- The top end of a robot's camera mast, from which the pan motor hangs inside the mast.
- Below: square aluminium tube, 88.9 mm outside with a 4.76 mm wall, weldable. Its end is the datum, z = 0.
- Pan motor: body 62 mm across, top face at z = 0, four M4 threads 9 mm deep on a 54 mm circle. Its turning output, 40 mm across, stands up to z = 14.
- A table fixed to the output turns at z = 14 and sweeps over the whole top of the mast.
- Load: 300 N sideways, 200 mm above the datum, and 11 N m about the mast.
- Dripping water, mud; ten robots a year, one each.

The table passes 14 mm above the tube's end, so plate and screw heads must both stay below that. A plate of 12 mm leaves 2 mm for the table to turn in. The M4 heads are 4 mm high and lie in counterbores 4.5 mm deep, below the surface. Under them 7.5 mm of plate remains.

It is milled from 6061-T6, which can be welded to the tube. At 124 × 110 mm it stands out at least 10 mm all round, which gives a fillet weld a ledge to lie on.

The middle hole is 42 mm, 1 mm clear of the output on each side. The motor's face bears on the underside round it.

The sideways load makes 60 N m. With the motor tipping on its edge, the most loaded screw pulls with about 660 N, well within what an M4 holds.

CAD program (CadQuery, mm):

```python
"""Mast cap. Here z is counted from the ground: the tube's end, the brief's z = 0, lies at z = 903."""

import cadquery as cq

clearance = {3: 3.4, 4: 4.5, 5: 5.5, 6: 6.6, 8: 9, 10: 11, 12: 13.5, 14: 15.5}
counterbore = {4: 8, 5: 9.5, 6: 11, 8: 14.5, 10: 17.5}

mast_top = 903
mast_cap = 12

cap = (
    cq.Workplane("XY", origin=(0, 0, mast_top))
    .box(2 * 62, 2 * 55, mast_cap, centered=(True, True, False))
    .edges("|Z")
    .fillet(4)
)
cap = (
    cap.copyWorkplane(cq.Workplane("XY", origin=(0, 0, mast_top + mast_cap)))
    .hole(42, mast_cap)
    .copyWorkplane(cq.Workplane("XY", origin=(0, 0, mast_top + mast_cap)))
    .polarArray(54 / 2, 45, 360, 4)
    .cboreHole(clearance[4], counterbore[4], 4.5, mast_cap)
)

result = cap
```
